- Job: close a drone's hub over six arms, clamp them, and carry the flight controller.
- Datum: hub centre, at the height of the arms' axes; angles from +X.
- Arms: 10 mm square, at 30 degrees and every 60 from there, inner ends at radius 23, upright 3.4 mm holes at 35, 45.5 and 56.
- Screws: M3 cap heads, 5.5 wide and 3 high, seated at +7.7, at radii 35 and 56; 400 N each.
- Lower plate: channel walls end at +5. The channels are about 10.2 wide and empty above -2.5 from radius 11 to 23.
- Its outline: hexagon, 121 across flats between arms, cut square at 65.5 on the arms. Openings to match: 16 mm central hexagon; between arms, radius 41 to 53, 8.5 off the arm axes, with a 6 mm middle bar. Triangles from radius 17 to 33 are optional.
- Controller: 45 x 45 mm holes, 3 mm thread-forming screws, sides square to the arm at -30 degrees.
- Worst landing: one arm lifts with 428 N at its outer screw.
- Used outdoors; 5,000 needed yearly.

Clamping comes first: the plate must bear on the arms and on nothing else. Its deck is 2.4 mm thick with its underside at +5.3, clear of the channel walls. A strip 0.3 mm high over each arm reaches down to +5 and takes the screws' force.

Six lugs, 3 mm deep at radius 18, drop into the empty inner ends of the channels with about 0.1 mm a side, so the plate finds its place before any screw goes in.

The controller stands on four conical posts, 9 mm at the foot and 6 mm at the top. At 5.5 mm high they hold the board 2.5 mm above the screw heads. Their 2.6 mm pilot holes run 1 mm into the deck. Triangular windows would cut into the posts' feet, so only the two bays without a post have them.

Everything draws up or down, so PA6-GF30 in a straight-pull injection mould, parted at the deck's underside, makes it without slides.

The part in build123d (millimetres):

```python
"""Hub top plate. The upper deck, with the controller posts; six strips under it clamp the arms."""

import math
from build123d import *

ARMS = 6
ARM_ANGLES = [-90 + i * 360 / ARMS for i in range(ARMS)]  # the first three are the green, forward side
BAY_HALF_ANGLE = 180 / ARMS
TUBE = 10
ARM_START = 23  # radius of the inner end
END_HOLE = 12  # from an arm's end to its first hole
HOLE_PITCH = 10.5
HOLE = 3.4  # ISO 273 clearance for M3; it also passes a 2.5 mm cable tie
HUB_HOLES = [ARM_START + END_HOLE + i * HOLE_PITCH for i in range(3)]  # the middle one is a spare
SCREWED_HEIGHT = 16  # of the closed hub, whose screws end flush
BUSH_SIDE = 8.3  # from the arm's axis to the underside of the lower plate
DRAFT = 1
EDGE = 0.6  # radius of outside edges and of the roots of walls
GUIDE_FIT = 10.1  # width of the clamping strips and of the lugs, where they leave the deck
LEAD_IN = 0.6
HUB_FLATS = 121
HUB_CORNER = 65.5  # radius of the socket mouths
DECK = 2.4
CENTRE_HOLE = 16  # hexagon, across flats
LUG_RADIUS, LUG_THICKNESS, LUG_HEIGHT = 18, 1.5, 3  # six lugs pilot the top plate in the channels
CLAMP_SLOPE = 20  # of the edges of the strips that clamp the arms
SPOKE = 17  # deck left over each socket, between the windows
TRIANGLE_BASE = 33  # radii along the middle of a bay
WINDOW_FROM, WINDOW_TO = 41, 53
WINDOW_BAR = 6
WINDOW_CORNER = 0.8
OPEN_BAYS = (60, 240)  # bays without a post have their triangle in the top deck too
POST_SQUARE = 45  # flight controller pattern, 45 x 45
POST_TURN = 60  # squares the controller to the middle green arm
POST_HEIGHT = 5.5
POST_BASE, POST_TOP = 9, 6
POST_HOLE = 2.6  # pilot for a 3 mm thread-forming screw
POST_HOLE_DEPTH = 6.5
HEAD_SIDE = SCREWED_HEIGHT - BUSH_SIDE
HUB_SPLIT = HEAD_SIDE - DECK
BAY_ANGLES = [angle + BAY_HALF_ANGLE for angle in ARM_ANGLES]


def bay_sketch(inset, outer):
    """The wedge between two arms, about +X: inset from both arms' axes, and reaching out to outer."""
    tip = inset / math.sin(math.radians(BAY_HALF_ANGLE))
    side = (outer - tip) * math.tan(math.radians(BAY_HALF_ANGLE))
    with BuildSketch(mode=Mode.PRIVATE) as wedge:
        Polygon((tip, 0), (outer, -side), (outer, side), align=None)
        fillet(wedge.vertices(), WINDOW_CORNER)
    return wedge.sketch


def turned(angles):
    return [Rot(0, 0, angle) for angle in angles]


def hub_outline():
    with BuildSketch(mode=Mode.PRIVATE) as outline:
        RegularPolygon(HUB_FLATS / 2, ARMS, major_radius=False, rotation=BAY_HALF_ANGLE)
        RegularPolygon(HUB_CORNER, ARMS, major_radius=False, mode=Mode.INTERSECT)
        fillet(outline.vertices(), WINDOW_CORNER)
    return outline.sketch


def hub_deck(triangle_bays):
    """A deck's plan: the centre hole, two edge windows in each bay for leads and straps, and triangular windows in these bays."""
    with BuildSketch(mode=Mode.PRIVATE) as edge_windows:
        add(bay_sketch(SPOKE / 2, WINDOW_TO))
        Rectangle(2 * WINDOW_FROM, HUB_FLATS, mode=Mode.SUBTRACT)
        Rectangle(HUB_FLATS, WINDOW_BAR, mode=Mode.SUBTRACT)
        fillet(edge_windows.vertices().filter_by(lambda v: math.isclose(v.X, WINDOW_FROM) or abs(v.Y) < WINDOW_BAR), WINDOW_CORNER)
    with BuildSketch(mode=Mode.PRIVATE) as deck:
        add(hub_outline())
        RegularPolygon(CENTRE_HOLE / 2, ARMS, major_radius=False, rotation=BAY_HALF_ANGLE, mode=Mode.SUBTRACT)
        with Locations(turned(BAY_ANGLES)):
            add(edge_windows.sketch, mode=Mode.SUBTRACT)
        with Locations(turned(triangle_bays)):
            add(bay_sketch(SPOKE / 2, TRIANGLE_BASE), mode=Mode.SUBTRACT)
    return deck.sketch


def along_arms(radii):
    return [turn * Pos(r, 0) for turn in turned(ARM_ANGLES) for r in radii]


underside = Plane.XY.offset(HUB_SPLIT)
with BuildPart() as plate:
    with BuildSketch(underside):
        add(hub_deck(OPEN_BAYS))
    extrude(amount=DECK)
    fillet(plate.faces().sort_by(Axis.Z)[-1].outer_wire().edges(), EDGE)
    with BuildSketch(underside), Locations(turned(ARM_ANGLES)), Locations((ARM_START, 0)):
        Rectangle(HUB_CORNER - EDGE / 2 - ARM_START, GUIDE_FIT, align=(Align.MIN, Align.CENTER))
    extrude(amount=TUBE / 2 - HUB_SPLIT, taper=CLAMP_SLOPE)
    with BuildSketch(underside), PolarLocations(LUG_RADIUS, ARMS, ARM_ANGLES[0]):
        Rectangle(LUG_THICKNESS, GUIDE_FIT)
    extrude(amount=-LUG_HEIGHT, taper=DRAFT)
    chamfer(plate.edges().group_by(Axis.Z)[0], LEAD_IN / 2)
    with Locations(Rot(0, 0, POST_TURN)), GridLocations(POST_SQUARE, POST_SQUARE, 2, 2):
        with Locations((0, 0, HEAD_SIDE)):
            Cone(POST_BASE / 2, POST_TOP / 2, POST_HEIGHT, align=(Align.CENTER, Align.CENTER, Align.MIN))
        with Locations((0, 0, HEAD_SIDE + POST_HEIGHT)):
            Hole(POST_HOLE / 2, POST_HOLE_DEPTH)
    fillet([edge for edge in plate.edges().filter_by(GeomType.CIRCLE) if math.isclose(edge.radius, POST_BASE / 2)], EDGE)
    with Locations(along_arms(HUB_HOLES)):
        Hole(HOLE / 2)

result = plate.part
```
